Two upright plates, 64 mm apart inside, carry all wheels of a robot's rubber track. Design the plate; 80 a year. Places are (rearward, up) in mm from the ground below the track's front.
- Welded tubes Ø21: (162, 142), (234, 268), (574, 268), (815, 268).
- Welded posts Ø30: 338 and 700 rearward, each at heights 204 and 250.
- M10 arm pivots: (172.1, 197.4), (390.5, 177.4), (665.5, 177.4).
- M8 damper bolts: (286, 244.3), (503.1, 235.9), (778.1, 235.9), with up to 1.4 kN of spring force each.
- An Ø15 axle slides from −12 to +22 along a line rising 10° rearward through (86, 226). At +83 sits a bridge's 10 × 16 tab, with an M12 nut either side for a spanner.
- Skids rest on top, centred at 404 and 694.5: 110 flat at height 282, ramps 28 long down to 272.
- Track lugs pass at 292. Mud gets in.

Everything that must line up along the track lies in this one outline, so it is laser-cut from 5 mm S235 and the holes set the alignment. Holes for welded tubes and posts are 0.2 mm over size. At a damper bolt, 1.4 kN on 8 × 5 mm gives 35 MPa.

The top edge runs at 272 mm, 20 mm below the lugs. It rises only in rounded ears over the three upper tubes and in two crests for the skids. Below, the edge drops round the middle and rear pivots, and a prong reaches forward to the low tube.

The axle's slot is 15.5 mm wide and 49 mm long, which gives the 34 mm of travel. On each side of the bridge's tab a 13 × 42 mm window lets a spanner reach its nut from outside. Three 64 × 32 mm slots shed mud and weight.

The part in CadQuery (millimetres):

```python
"""Frame plate."""

import math
import cadquery as cq

FITTED_8 = 8.4  # ISO 273 fine


def sin(angle):
    return math.sin(math.radians(angle))


def cos(angle):
    return math.cos(math.radians(angle))


def tan(angle):
    return math.tan(math.radians(angle))


def step(point, angle, along, aside=0):
    """The place so far along a direction from a point, and so far to its left."""
    return point[0] + along * cos(angle) - aside * sin(angle), point[1] + along * sin(angle) + aside * cos(angle)


BAND_T = 11
TREAD_H = 14
ROAD_D = 100
ROAD = [(y, TREAD_H + BAND_T + ROAD_D / 2) for y in (240, 486, 761)]
CARRIERS = [(y, 268) for y in (234, 574, 815)]
IDLER = (86, 226)
APPROACH = (162, 142)
WHEEL_BEARING = (15, 35, 11, 21.4)  # 6202-2RS, sealed on both sides: bore, outside, width, inner ring
TUBE_D = 21
FRAME_T = 5
WELD_GAP = 0.2
FRAME_TOP, EAR_R = 272, 16  # the lugs pass 20 above the frame's edge, and 4 or more outside its ears round the axles
SKID_T = 2
SKID_FLAT = 110
SKID_RAMP = (28, 10)
SKID_Y = [(a[0] + b[0]) / 2 for a, b in zip(CARRIERS, CARRIERS[1:])]
POST_Y = (338, 700)
POST_Z = (204, 250)
POST_D = 30
POSTS = [(y, z) for y in POST_Y for z in POST_Z]
ARM_L = 140
FRONT_EYE, ARM_EYE = (69, 10), (60, 0)  # the damper's bolt, from the pivot
ARM_FALL, ARM_EYES, DAMPER_RISE = (61, 47, 47), (FRONT_EYE, ARM_EYE, ARM_EYE), 55
DAMPER_L = 125
PIVOTS = [step(wheel, 180 - fall, ARM_L) for wheel, fall in zip(ROAD, ARM_FALL)]
LOW_EYES = [step(pivot, -fall, *eye) for pivot, fall, eye in zip(PIVOTS, ARM_FALL, ARM_EYES)]
TOP_EYES = [step(eye, DAMPER_RISE, DAMPER_L) for eye in LOW_EYES]
TENSION_RISE = 10
TENSION_RANGE = (-12, 22)
BRIDGE_AT = 78
BRIDGE_T = 10
BRIDGE_TAB = 16
SPANNER_WINDOW = (13, 42)
WINDOW_WEB = 3.2
AXLE_SLOT = 15.5


def outline(plane, corners):
    """A closed wire through corners (u, v, r), each rounded to its r."""
    spots = [cq.Vector(u, v, 0) for u, v, _ in corners]
    path, last = plane, None
    for i, (here, (_, _, size)) in enumerate(zip(spots, corners)):
        back, ahead = (spots[i - 1] - here).normalized(), (spots[(i + 1) % len(spots)] - here).normalized()
        half = math.degrees(back.getAngle(ahead)) / 2
        reach = size / tan(half) if size > 0 else 0
        start, end = here + back * reach, here + ahead * reach
        if last is None:
            path = path.moveTo(start.x, start.y)
        elif (start - last).Length > 1e-6:
            path = path.lineTo(start.x, start.y)
        if size > 0:
            middle = here + (back + ahead).normalized() * (size / sin(half) - size)
            path = path.threePointArc((middle.x, middle.y), (end.x, end.y))
        last = end
    return path.close()


CREST = [(-SKID_FLAT / 2 - SKID_RAMP[0], 0), (-SKID_FLAT / 2, SKID_RAMP[1]), (SKID_FLAT / 2, SKID_RAMP[1]), (SKID_FLAT / 2 + SKID_RAMP[0], 0)]

(front, middle, rear), top, keel, boss = [y for y, _ in CARRIERS], CARRIERS[0][1] + EAR_R, 178, 22
nose = [(*step(IDLER, TENSION_RISE, along, aside), r) for along, aside, r in ((48, -28, 10), (-35, -28, 26), (-35, 29, 26))]
ears = [corner for y, way in ((front, 1), (middle, -1), (middle, 1), (rear, -1)) for corner in ((y + way * 8, top, 12), (y + way * 28, FRAME_TOP, 10))]
crests = [(y + u, FRAME_TOP + v, SKID_T * (v > 0)) for y in SKID_Y for u, v in CREST]
lugs = [corner for y, z in PIVOTS[:0:-1] for corner in ((y + 38, keel, 10), (y + 14, z - boss, 12), (y - 14, z - boss, 12), (y - 38, keel, 10))]
prong = [(312, keel, 10), (284, 218, 20), (204, 218, 10), (193, 198, 10), (APPROACH[0] + 13, APPROACH[1] - EAR_R, EAR_R), (APPROACH[0] - 14, APPROACH[1] - EAR_R, EAR_R)]
bridge = BRIDGE_AT + BRIDGE_T / 2  # from the idler, along the tension line

side = cq.Workplane("YZ", origin=(-FRAME_T / 2, 0, 0))
tension = cq.Workplane("YZ", origin=(-FRAME_T / 2, *IDLER)).transformed(rotate=(0, 0, TENSION_RISE))

axle_slot = (
    tension.pushPoints([(sum(TENSION_RANGE) / 2, 0)])
    .slot2D(TENSION_RANGE[1] - TENSION_RANGE[0] + WHEEL_BEARING[0], AXLE_SLOT)
    .extrude(FRAME_T)
)
bridge_slot = tension.pushPoints([(bridge, 0)]).rect(BRIDGE_T + WELD_GAP, BRIDGE_TAB + WELD_GAP).extrude(FRAME_T)
# a spanner reaches each tension nut from outside
windows = (
    tension.pushPoints([(bridge + way * ((BRIDGE_T + SPANNER_WINDOW[0]) / 2 + WINDOW_WEB), 0) for way in (1, -1)])
    .rect(*SPANNER_WINDOW)
    .extrude(FRAME_T)
    .edges("|X")
    .fillet(2)
)

frame = (
    outline(side, [*nose, (front - 2, top, EAR_R), *sorted(ears + crests), (rear + EAR_R, top, EAR_R), (rear + EAR_R, 250, 15), (785, 205, 20), (730, keel, 20), *lugs, *prong])
    .extrude(FRAME_T)
    .cut(axle_slot)
    .cut(bridge_slot)
    .cut(windows)
    .pushPoints([(420, 238), (556, 212), (636, 234)])
    .slot2D(64, 32)  # sheds mud and weight
    .cutBlind(FRAME_T)
    .pushPoints([APPROACH, *CARRIERS])
    .circle((TUBE_D + WELD_GAP) / 2)
    .cutBlind(FRAME_T)
    .pushPoints(POSTS)
    .circle((POST_D + WELD_GAP) / 2)
    .cutBlind(FRAME_T)
    .pushPoints(PIVOTS)
    .circle(10.5 / 2)
    .cutBlind(FRAME_T)
    .pushPoints(TOP_EYES)
    .circle(FITTED_8 / 2)
    .cutBlind(FRAME_T)
)

result = frame
```
